In a robot cleaner, dusty air passes from a floating brush housing to a fixed frame, and a flexible duct must join them. Take the centre of the frame's opening, at its front face, as datum. The opening is 48 x 15.5 mm with 3 mm corners. The housing's spout, 51.6 x 19.1 outside, ends 9.45 mm ahead of it. As the housing floats, the spout's end moves 2.8 mm down and 8.8 up, and its distance from the frame varies from about 9 to 12 mm. Only the housing's own weight, 2 N at the brush, pushes it down, so the duct must yield to less. It sees 2,700 Pa of suction, grit and hair. Ribs beside it leave a width of 64 mm. Volume: 150,000 a year.

The movement is mostly sideways to the air, nearly 12 mm in all over a gap of 9.45. A plain sleeve that short would have to stretch, and would hold the light housing up. Folds let it bend instead.

There is length for two. Each is 5.9 mm deep inside with a 0.8 mm wall, in soft EPDM of 35 Shore A. I estimate 1.5 N at the brush at the lower end of travel, still to be tested. The folds reach 61.8 mm across, just inside the ribs. Their edges are rounded, which spreads the bending and lets the rubber be stripped off its core.

At the front a collar 3.3 mm long slips over the spout. Its last 1.3 mm flares into the first fold, so it is bonded over 2 mm. At the rear a flange 0.9 mm thick, 59 x 26.5 mm, is bonded to the frame round the opening. Between the folds the passage stays 0.2 mm outside the opening's outline, so it doesn't narrow the air's way.

CAD program (CadQuery, mm):

```python
"""Bellows. Rubber of 35 Shore A. Its two deep, thin folds let the housing sink by its own weight.
The air flows toward +y, and z is up. The centre of the frame's opening, at its front face, lies at (0, 42.25, 37.75)."""

import cadquery as cq

MOUTH_W = 48
MOUTH_H = 15.5
MOUTH_Z = 37.75
FRAME_Y = (42.25, 44.25)

REARWARD = cq.Plane((0, 0, MOUTH_Z), (-1, 0, 0), (0, 1, 0))  # normal +y; -x, z


def mouth(wall, y0, y1):
    """The mouth's outline, grown by a wall, from y0 to y1."""
    return (
        cq.Workplane(REARWARD)
        .workplane(offset=y0)
        .rect(MOUTH_W + 2 * wall, MOUTH_H + 2 * wall)
        .extrude(y1 - y0)
        .edges("|Y")
        .fillet(3 + wall)
    )


BELLOWS_WALL, BELLOWS_FLANGE_T, BELLOWS_COLLAR = 0.8, 0.9, (29.3, 1.82)  # the collar's front, and how far its inside stands off the mouth
FOLD_Y, FOLD_W, FOLD_ROOT, FOLD_CREST, FOLD_R = (32.6, 37.6), 1.7, 0.2, 6.1, 0.5  # the insides of the folds; root and crest stand so far off the mouth


def flanks(body):
    """The flat sides of the folds, without the two ends of the passage."""
    return sorted(body.faces("|Y").vals(), key=lambda f: f.Center().y)[1:-1]


def bellows_body(wall):
    """The passage and its folds, grown by a wall."""
    front, collar = BELLOWS_COLLAR
    body = mouth(collar + wall, front, FOLD_Y[0]).union(mouth(FOLD_ROOT + wall, FOLD_Y[0], FRAME_Y[0]))
    for y in FOLD_Y:
        body = body.union(mouth(FOLD_CREST + wall, y - wall, y + FOLD_W + wall))
    crests = [e for f in flanks(body) for e in f.outerWire().Edges()]
    body = body.newObject(crests).fillet(FOLD_R + wall)
    feet = [e for f in flanks(body) for e in f.innerWires()[0].Edges()]
    return body.newObject(feet).fillet(FOLD_R + BELLOWS_WALL - wall)


result = (
    bellows_body(BELLOWS_WALL)
    .union(mouth(5.5, FRAME_Y[0] - BELLOWS_FLANGE_T, FRAME_Y[0]))
    .cut(bellows_body(0))
)
```
